- Hangs a ring lamp under a camera on a robot's head, so that the camera looks through the ring.
- Datum: the head plate's underside (z = 0) and the robot shaft's axis. The plate has M4 threads at (-28, 28) and (-28, 88), and its edge is at x = -42.
- The lamp's top face lies at z = -72, centred at (-91, 58). It is 70 mm across with a 36 mm bore, weighs 110 g, and has four M3 threads on a 54 mm circle at 45°.
- The lens, 28 mm across, ends at z = -28 on the same centre. Nothing may cut its view through the bore.
- The arm's swings shake the lamp with up to 5 g, or 5.4 N.
- For 1,000 heads a year.

Lamp and plate lie 72 mm apart in height and do not overlap in plan, so one strip with two bends joins them: a foot under the plate, an upright just past the plate's edge, and a shelf on which the lamp hangs from below. It is 4 mm 5052, which bends cold without cracking at the 5 mm inside radius used here.

The strip is 80 mm wide, enough for the foot's two screws, 60 mm apart, and for the whole lamp. Strength does not set the sheet: 5.4 N at 72 mm gives 390 / (80 x 4² / 6) = 2 MPa. The width and thickness keep the lamp still.

The shelf has a 36 mm hole that matches the lamp's bore, so the bracket takes nothing from the view, and four 3.4 mm holes for the lamp's screws. The foot has 4.5 mm holes. Their play is harmless, since a ring lamp need not be placed exactly.

CAD program (build123d, mm):

```python
"""Lamp bracket. Here the head plate's underside is at z = 70, so heights are 70 more than in the brief."""

import math
from build123d import *

CLEAR = {3: 3.4, 4: 4.5, 5: 5.5, 6: 6.6, 8: 9, 10: 10.5}


def circle_of(count, pcd, start=0, at=(0, 0)):
    return [polar(pcd / 2, start + k * 360 / count, at) for k in range(count)]


def polar(r, angle, at=(0, 0)):
    return at[0] + r * math.cos(math.radians(angle)), at[1] + r * math.sin(math.radians(angle))


def grid(xs, ys):
    return [(x, y) for x in xs for y in ys]


QUILL_Z = 86
CLAMP_FLANGE_T = 8
TOOL_T = 8
TOOL_TOP = QUILL_Z - CLAMP_FLANGE_T
TOOL_Z = TOOL_TOP - TOOL_T
BRACKET_T, BRACKET_R = 4, 5
CAMERA_AT = (-91, 58)
LAMP_BORE = 36
LAMP_Z = -2
LAMP_SCREWS = circle_of(4, 54, 45, CAMERA_AT)
LAMP_BRACKET_Y, LAMP_BRACKET_X, LAMP_FEET = (18, 98), (-14, -45, -128), grid([-28], (28, 88))


def discs(d, places, plane=Plane.XY):
    with BuildSketch(plane) as s, Locations(*places):
        Circle(d / 2)
    return s.sketch


def folded(path, t, plane, r=None):
    """The edge of a sheet that is bent along this middle line; the inside radius is its thickness unless given."""
    with BuildSketch(plane) as s:
        with BuildLine():
            FilletPolyline(path, radius=(r or t) + t / 2)
        trace(line_width=t)
    return s.sketch


def rod(d, z0, z1, places=((0, 0),), plane=Plane.XY, mode=Mode.ADD):
    extrude(discs(d, places, plane.offset(z0)), z1 - z0, dir=plane.z_dir, mode=mode)


def bore(d, z0, z1, places=((0, 0),), plane=Plane.XY):
    rod(d, z0, z1, places, plane, Mode.SUBTRACT)


ACROSS = Plane((0, 0, 0), (1, 0, 0), (0, -1, 0))  # places are (x, z); depth runs toward -y


def lamp_path():
    (near, upright, far), top, low = LAMP_BRACKET_X, TOOL_Z - BRACKET_T / 2, LAMP_Z + BRACKET_T / 2
    return [(near, top), (upright, top), (upright, low), (far, low)]


with BuildPart() as p:
    extrude(folded(lamp_path(), BRACKET_T, ACROSS.offset(-LAMP_BRACKET_Y[0]), BRACKET_R), LAMP_BRACKET_Y[1] - LAMP_BRACKET_Y[0], dir=(0, 1, 0))
    bore(CLEAR[4], TOOL_Z - BRACKET_T, TOOL_Z, LAMP_FEET)
    bore(LAMP_BORE, LAMP_Z, LAMP_Z + BRACKET_T, [CAMERA_AT])
    bore(CLEAR[3], LAMP_Z, LAMP_Z + BRACKET_T, LAMP_SCREWS)

result = p.part
```
